Users of a vacuum chamber fit covers, valves and feedthroughs to its smaller ports, and change them now and then. This is the port's fixed flange.

- It must match ISO-K200: outside 240, 12 thick, with a recess of 213 for the centring ring.
- The ring's O-ring seals on the front face, within a diameter of 239.
- Four double claws with M10 bolts grip it behind the rim. They must not slip off outward.
- It sits on the end of a stainless tube, 219 outside and 213 inside, which ends 8 mm behind the front face.
- Inside there is high vacuum, and no narrow gap may open to it.
- Bake at 100 °C. The joint must hold before pumping starts, when no air pressure helps.
- Three are needed each year.

The standard gives the outside of 240, the thickness of 12 and the bore of 213, which also centres the seal's ring. What is left to design is the back.

There a socket of 219.4, 4 deep, takes the tube. The tube stops on a lip 8 thick, with the same bore as its own. The vacuum seam is laid inside, where tube and lip meet, so the narrow gap round the tube opens to the hall and not to the vacuum.

A groove 5 wide and 2 deep runs round the back, 2.5 from the rim. The claws' nibs hook into it and can't slide outward when the bolts are tightened. It leaves 10 of the thickness.

The flange is cut from 304L plate, which welds to the tube and needs no coating in vacuum. The groove is milled and the rest turned, because a turned seal face has its marks running round with the O-ring and not across it.

CAD program (FreeCAD, mm):

```python
"""Claw flange dn200."""

import FreeCAD as App
import Part
from FreeCAD import Vector

FIT = 0.4  # play of slots and holes that are welded up
OD, T, BORE, TUBE = 240, 12, 213, 219  # ISO-K200
LAND = 8
CLAW_GROOVE, CLAW_DEEP = (15, 5), 2  # under the outside diameter


def cylinder(d, z0, z1):
    return Part.makeCylinder(d / 2, z1 - z0, Vector(0, 0, z0))


def claw_groove(od, back):
    inner, outer = [od - under for under in CLAW_GROOVE]
    z0, z1 = back - CLAW_DEEP, back + CLAW_DEEP
    return cylinder(outer, z0, z1).cut(cylinder(inner, z0 - 1, z1 + 1))


def make_claw_flange_dn200():
    flange = cylinder(OD, -T, 0)
    flange = flange.cut(cylinder(BORE, -T - 1, 1))
    flange = flange.cut(cylinder(TUBE + FIT, -T - 1, -LAND))
    return flange.cut(claw_groove(OD, -T))


result = make_claw_flange_dn200()
Part.show(result)
```
